- On a battery board, current arrives through one lead and must spread to two transistors side by side. The board's own copper is thin (two layers of 70 µm), and this part helps it.
- Datum: the centre of the lead's hole, x toward the transistors. The lead's solder pad reaches x = 3.5, and its insulation, 4.6 mm in diameter, starts 1 mm above the board.
- The transistors' terminals begin at x = 8.2, centred on y = +6.1 and y = -4.9.
- A metal plate hangs 3.7 mm above the board over both ends of this zone.
- 30 A without end, 90 A for one second, shared about equally between the transistors.
- It goes through the reflow oven with the other parts.
- 100,000 a year.

The current has to run sideways for about 6 mm, so a short piece of extra metal is enough. I use pure copper, 0.3 mm thick, embossed, blanked and tinned so that it solders with the other parts.

It is 3 mm wide and 15.2 mm long, which spans both transistor centres, 11 mm apart. It fits between the lead's insulation and the terminals and overlaps the lead's pad.

The section is 3 x 0.3 = 0.9 mm². Even if it carried everything, 15 A over 6.1 mm meets 0.12 mΩ and makes 0.03 W. At 90 A it is 0.24 W for one second.

Two rows of eight pips, hollow underneath, fill with solder and tie the strip to the board. Each is 1 mm wide at its foot and 0.3 mm high. Pitches of 1.5 and 1.9 mm leave at least 0.5 mm of flat metal between them for the embossing tool. At 0.6 mm in all, it stays far below the plate.

The model, in CadQuery:

```python
"""Bus strip. The origin is the strip's centre, on the board's face: x = 4.3, y = 0.1 from the lead's hole."""

import cadquery as cq

STRIP_T = 0.3
STRIP_R = 0.3
PIP_D, PIP_H, PIP_PITCH = 0.4, 0.3, (1.5, 1.9)
BUS_PIPS = (2, 8)


def strip_size(pips):
    """Width and length of a strip: one pitch for each pip."""
    return [count * pitch for count, pitch in zip(pips, PIP_PITCH)]


pips = BUS_PIPS

strip = (
    cq.Workplane("XY")
    .rect(*strip_size(pips))
    .extrude(STRIP_T)
    .edges("|Z")
    .fillet(STRIP_R)
)

# embossed pips, which fill with solder
cone = cq.Solid.makeCone(PIP_D / 2 + PIP_H, PIP_D / 2, PIP_H)
cones = (
    cq.Workplane("XY")
    .rarray(*PIP_PITCH, *pips)
    .eachpoint(lambda loc: cone.moved(loc))
)

result = strip.union(cones.translate((0, 0, STRIP_T))).cut(cones)
```
